A vertical slide rides on a horizontal one, and this part is the sole of its column. The datum is the centre of the horizontal carriage's hole pattern; x points away from the probe head, y along the travel.

The carriage has four M4 threads on a 25 mm square, 8 mm deep, and two 4 mm slip holes at y = ±20 mm, 3.5 mm deep. An upright plate, 12 mm thick and 100 mm wide, stands with its near face at x = 18 mm. Its lower edge has M5 threads at y = −34, 0 and 34 mm. The vertical slide's end stands on the sole from x = 18 mm toward the head, over the carriage screws.

The head tips the upright with up to 18 N m, toward itself. Cable-chain ends need two M4, 25 mm apart, at either end of the sole. We make 80 a year.

The column must stand square and must not turn on its carriage. The upright therefore sits in a groove 12.1 mm wide and 1 mm deep, and two 4 mm dowels pressed into the underside fit the carriage's slip holes.

Three M5 screws come up from below into the upright. If they alone resist 18 N m, their lever to the upright's edge is 6 mm: 18 / 0.006 = 3 kN, or 1 kN each, which an M5 carries easily. Their heads are sunk 5.4 mm, so the underside stays flat on the carriage.

The four M4 carriage screws are sunk from above, because the slide's end stands over them. They go in before the slide does.

The sole is 10 mm 6061-T6, milled to 85 × 100 mm. That is as wide as the upright, and thick enough for M4 chain threads in its end faces.

The model, in OpenSCAD:

```openscad
// Column foot.

$fn = 96;
eps = 0.01;

M4_PITCH = 0.7;
M4_TAP_DRILL = 3.3;
M4_CLEARANCE = 4.5;
M5_CLEARANCE = 5.5;
M4_COUNTERBORE = [8, 4.4];  // diameter, depth
M5_COUNTERBORE = [10, 5.4];
DOWEL = [4, 10];  // diameter, length
DOWEL_OUT = 3;
DOWEL_FIT = 0.03;  // stock dowel reamers are so much under size for a press fit
LEAD_IN = 0.3;
SIDES = [-1, 1];
SEAT_PLAY = 0.1;
TOOL_PITCH = 25;
TOOL_DOWEL_PITCH = 40;
COLUMN_FOOT_X = [-35, 50];
COLUMN_FOOT_W = 100;
COLUMN_FOOT_T = 10;
COLUMN_FOOT_R = 2;
COLUMN_BACK = 18;
UPRIGHT_T = 12;
UPRIGHT_PITCH = 34;
GROOVE = 1;
UPRIGHT_X = COLUMN_BACK + UPRIGHT_T / 2;
GROOVE_W = UPRIGHT_T + SEAT_PLAY;
CHAIN_TAP_X = [10, 35];
CHAIN_TAP_DEPTH = 7;

// The hole cutters have their mouth at z = 0 and go down.
module bore(d, depth) {
    translate([0, 0, -depth])
        cylinder(h = depth + eps, d = d);
}

module tapped(size, tap_drill, pitch, depth) {
    bore(size, depth);
    bore(tap_drill, depth + 3 * pitch);
}

module counterbored(d, head, depth) {
    bore(head[0], head[1]);
    bore(d, depth + eps);
}

// A reamed seat with its lead-in.
module press_seat(dowel) {
    d = dowel[0] - DOWEL_FIT;
    bore(d, dowel[1] - DOWEL_OUT);
    translate([0, 0, -LEAD_IN])
        cylinder(h = LEAD_IN + eps, r1 = d / 2, r2 = d / 2 + LEAD_IN + eps);
}

module column_foot_outline() {
    offset(r = COLUMN_FOOT_R)
        offset(delta = -COLUMN_FOOT_R)
            translate([COLUMN_FOOT_X[0], -COLUMN_FOOT_W / 2])
                square([COLUMN_FOOT_X[1] - COLUMN_FOOT_X[0], COLUMN_FOOT_W]);
}

module column_foot_bolts() {
    for (i = SIDES, j = SIDES)
        translate([i * TOOL_PITCH / 2, j * TOOL_PITCH / 2, COLUMN_FOOT_T])
            counterbored(M4_CLEARANCE, M4_COUNTERBORE, COLUMN_FOOT_T);
}

module column_foot_under() {
    for (k = [-1:1])
        translate([UPRIGHT_X, k * UPRIGHT_PITCH, 0])
            rotate([180, 0, 0])
                counterbored(M5_CLEARANCE, M5_COUNTERBORE, COLUMN_FOOT_T);
}

// they clock the column
module column_foot_dowels() {
    for (side = SIDES)
        translate([0, side * TOOL_DOWEL_PITCH / 2, 0])
            rotate([180, 0, 0])
                press_seat(DOWEL);
}

module column_chain_taps() {
    for (side = SIDES, x = CHAIN_TAP_X)
        translate([x, side * COLUMN_FOOT_W / 2, COLUMN_FOOT_T / 2])
            rotate([-side * 90, 0, 0])
                tapped(4, M4_TAP_DRILL, M4_PITCH, CHAIN_TAP_DEPTH);
}

module foot() {
    difference() {
        linear_extrude(COLUMN_FOOT_T)
            column_foot_outline();
        translate([UPRIGHT_X - GROOVE_W / 2, -COLUMN_FOOT_W / 2 - eps, COLUMN_FOOT_T - GROOVE])
            cube([GROOVE_W, COLUMN_FOOT_W + 2 * eps, GROOVE + eps]);
        column_foot_bolts();
        column_foot_under();
        column_foot_dowels();
        column_chain_taps();
    }
}

foot();
```
